- Fixed to the end of a still axle on a rolling toy, this piece spreads LED light round the cheek, carries a small switch board and holds one half of an outer yoke.
- Datum: wheel centre, z outward along the axle, y up, mm.
- Axle end: 10 across at z 17.4, with two dogs 3.4 wide and 1 high at x beyond ±3.35, a connector between them, and holes for 1.7 screws at (0, ±3.3).
- Board: 22 across, underside at z 20, notched 7.4 wide beyond y ±7.
- Yoke: a round skirt 25.8 outside enters from z 19.6, with feet down to z 18.6. Two lugs have outward faces at z 23.4 and inner edges at y ±8.75, in slots 7.2 wide. Nobody can reach fasteners here once the yoke is on.
- The tail tugs the yoke across the axle with 50 N.
- Turning wheel: side at z 17, collar bore 29.2, tread edge at z 19. Keep hair out.
- 200,000 a year.

The piece has to pass light and also snap, so it is injection moulded in translucent polycarbonate.

It is a dish. The 1.1 mm floor sits on the axle end, slotted for the dogs and pierced for two screws. Four posts carry the board at z 20. The 26 mm bore takes the yoke's skirt with 0.1 mm radial play. The hooks have 0.05 mm, so they give by only about 0.05 mm before the wall takes the cross pull.

The dish's 28.2 mm outside dips into the wheel's collar with a 0.5 mm gap. Its rim, 32.6 mm across, covers that gap from outside, so hair has to turn corners. The rim is also what glows.

As screws can't be reached, two hooks 7 mm wide rise through the board's notches and catch the lugs at z 23.45. Their barbs spring back 0.55 mm on 4.95 mm of arm: 3 × 1.15 × 0.55 / (2 × 4.95²) = 4% strain, acceptable for one assembly only. Windows through the floor under the barbs let the mould form them without slides.

The part in CadQuery (millimetres):

```python
"""Button light ring. The button's cap is fitted from inside and can't be lifted, so two hooks hold this half of the yoke in place of screws"""

import math
import cadquery as cq

draft = 1
rib_draft = 0.6
rib = 1.0
lead_in = 0.3
play = 0.05
wheel_d = 50
trunnion_d = 10
trunnion_z = 17.4
dog_w = 3.4
trunnion_screw_y = 3.3
screw_clear = 1.9
cheek_board_z = 20
light_d = 32.6
light_inner_d = 26
light_rim_z = 19.55
light_top_z = 20.9
light_floor = 1.1
light_post_d = 2
light_post_r = 9.5
hook_w = 7
hook_t = 1.1
hook_y = 8.7
hook_barb = 0.6
hook_catch_z = 23.45
hook_nose = 1.15
wheel_r = wheel_d / 2
light_floor_z = trunnion_z + light_floor
trunnion_screws = [(0, s * trunnion_screw_y) for s in (1, -1)]


def lean(height, angle=draft):
    """What the draft takes off over a height."""
    return height * math.tan(math.radians(angle))


def level(z):
    return cq.Workplane("XY", origin=(0, 0, z))


def blade(profile, width, widening=1):
    """A profile in XZ, so wide at Z = 0; its sides have draft, and it widens upward (1) or downward (-1)."""
    grown = widening * lean(wheel_r)
    sides = (
        cq.Workplane("YZ")
        .polyline([(grown - width / 2, -wheel_r), (width / 2 - grown, -wheel_r), (width / 2 + grown, wheel_r), (-width / 2 - grown, wheel_r)])
        .close()
        .extrude(wheel_d)
    )
    return cq.Workplane("XZ").polyline(profile).close().extrude(width, both=True).intersect(sides)


def light_dish():
    """A translucent dish on the axle's end, which carries board and yoke and leads the light to its rim."""
    r, inner = light_d / 2, light_inner_d / 2
    crest = (inner + rib, light_top_z)
    dish = (
        cq.Workplane("XZ")
        .moveTo(r, light_rim_z + 0.3)
        .threePointArc((r - 1.1, light_top_z - 0.25), crest)
        .lineTo(inner + 0.5, light_top_z)
        .lineTo(inner, light_top_z - 0.5)
        .lineTo(inner, light_floor_z)
        .lineTo(0, light_floor_z)
        .lineTo(0, trunnion_z)
        .lineTo(inner + light_floor - lead_in, trunnion_z)
        .lineTo(inner + light_floor, trunnion_z + lead_in)
        .lineTo(inner + light_floor, light_rim_z)
        .lineTo(r, light_rim_z)
        .close()
        .revolve(360, (0, 0), (0, 1))
    )
    # Four posts under the board
    posts = (
        level(light_floor_z)
        .polarArray(light_post_r, 45, 360, 4)
        .circle(light_post_d / 2)
        .extrude(cheek_board_z - light_floor_z)
    )
    openings = (
        level(trunnion_z)
        .rect(trunnion_d, dog_w + play)
        .pushPoints(trunnion_screws)
        .circle(screw_clear / 2)
        .extrude(light_floor)
    )
    return dish.union(posts).cut(openings)


def hook_blades(profile):
    """A profile as wide as a hook, above and below the axle."""
    one = blade(profile, hook_w + 2 * lean(hook_catch_z), -1)
    return one.rotate((0, 0, 0), (0, 0, 1), 90).union(one.rotate((0, 0, 0), (0, 0, 1), 270))


def hook_face(z):
    """How far out the face of a hook's arm lies at a height."""
    return hook_y - lean(hook_catch_z - z, rib_draft)


def hook_windows():
    """The room under the hooks' barbs, down through the floor."""
    far = hook_y + hook_barb + 2 * lead_in
    return hook_blades([(hook_face(trunnion_z), trunnion_z), (far + lean(hook_catch_z - trunnion_z), trunnion_z), (far, hook_catch_z), (hook_y, hook_catch_z)])


top = hook_catch_z + hook_nose
back, root = hook_y - hook_t, hook_y - hook_t - lean(top - light_floor_z)
hooks = hook_blades([(root - lead_in, light_floor_z), (hook_face(light_floor_z), light_floor_z), (hook_y, hook_catch_z), (hook_y + hook_barb, hook_catch_z),
                     (hook_y + hook_barb, hook_catch_z + lead_in), (hook_y - play, top), (back, top), (root, light_floor_z + lead_in)])

result = light_dish().union(hooks).cut(hook_windows())
```
